Background: each quartz heater in a 220 V reflow oven ends in ceramic caps. This terminal brings the current from the coil inside, through the cap, to a wire outside. Lengths are from the floor of the cap's inner pocket, outward.
- Pocket: hexagonal, 5.8 mm across flats, 2.5 mm deep, open to the heater's inside, where the tube's bore is 10 mm.
- Bore through the cap: 3.3 mm; the cap ends at 16.5 mm.
- The coil's tail, 1 mm thick, arrives on the axis and must be joined for good.
- Outside, an M3 nut (2.4 mm) clamps the cap. A wire ring (0.8 mm), lock washer (0.8 mm) and second nut follow.
- Tightening must not twist the coil.
- The earthed cover is at 31.5 mm; stay at least 6 mm away.
- Current 3.7 A, surroundings about 200 °C.
- Four per oven, 12,000 a year.

The nuts are tightened on a pin whose other end holds a thin coil, so the pin has to be locked in the ceramic. Its head is a hexagon 5.5 mm across flats. The corners measure 6.35 mm and can't turn in a 5.8 mm pocket.

The head is 5 mm long. Half of it sits in the pocket and half stands free, with a 1.1 mm hole, 3 mm deep, that centres the tail for welding.

The shank is 23.5 mm long and stands 7 mm out of the cap. Nuts, ring and washer take 6.4 mm of that, and 8 mm remains to the cover. The thread is 9 mm long, so it starts 2 mm inside the cap and the first nut can seat.

Stainless 304 withstands the heat and welds to the coil. Its poor conductivity does no harm here: about 0.003 ohm x 3.7² = 0.04 W. At 12,000 a year I have it turned from 5.5 mm hexagon bar, with the hole drilled and the thread rolled. Cold heading doesn't suit this long head: its 131 mm³ would take 18.5 mm of 3 mm wire, or 6.2 diameters, and the usual two blows gather only about 4.5.

CAD program (FreeCAD, mm):

```python
"""Heater terminal. The coil's tail is welded into the hexagon head; the M3 shank passes through the cap."""

import math

import FreeCAD as App
import Part
from FreeCAD import Vector

TAIL_HOLE = 1.1
TAIL_IN = 3
TERMINAL_D = 3
TERMINAL_FLATS = 5.5
TERMINAL_HEAD_L = 5
TERMINAL_L = 23.5
TERMINAL_CHAMFER = 0.4

corner_r = TERMINAL_FLATS / 2 / math.cos(math.radians(30))
corners = [
    Vector(
        corner_r * math.cos(math.radians(60 * i)),
        corner_r * math.sin(math.radians(60 * i)),
        -TERMINAL_HEAD_L,
    )
    for i in range(6)
]
hexagon = Part.Face(Part.makePolygon(corners + corners[:1]))
head = hexagon.extrude(Vector(0, 0, TERMINAL_HEAD_L))

shank = Part.makeCylinder(TERMINAL_D / 2, TERMINAL_L)
tip = [e for e in shank.Edges if abs(e.CenterOfMass.z - TERMINAL_L) < 1e-4]
shank = shank.makeChamfer(TERMINAL_CHAMFER, tip)

tail_hole = Part.makeCylinder(TAIL_HOLE / 2, TAIL_IN, Vector(0, 0, -TERMINAL_HEAD_L))
terminal = head.fuse(shank).removeSplitter().cut(tail_hole)

result = terminal
Part.show(result)
```
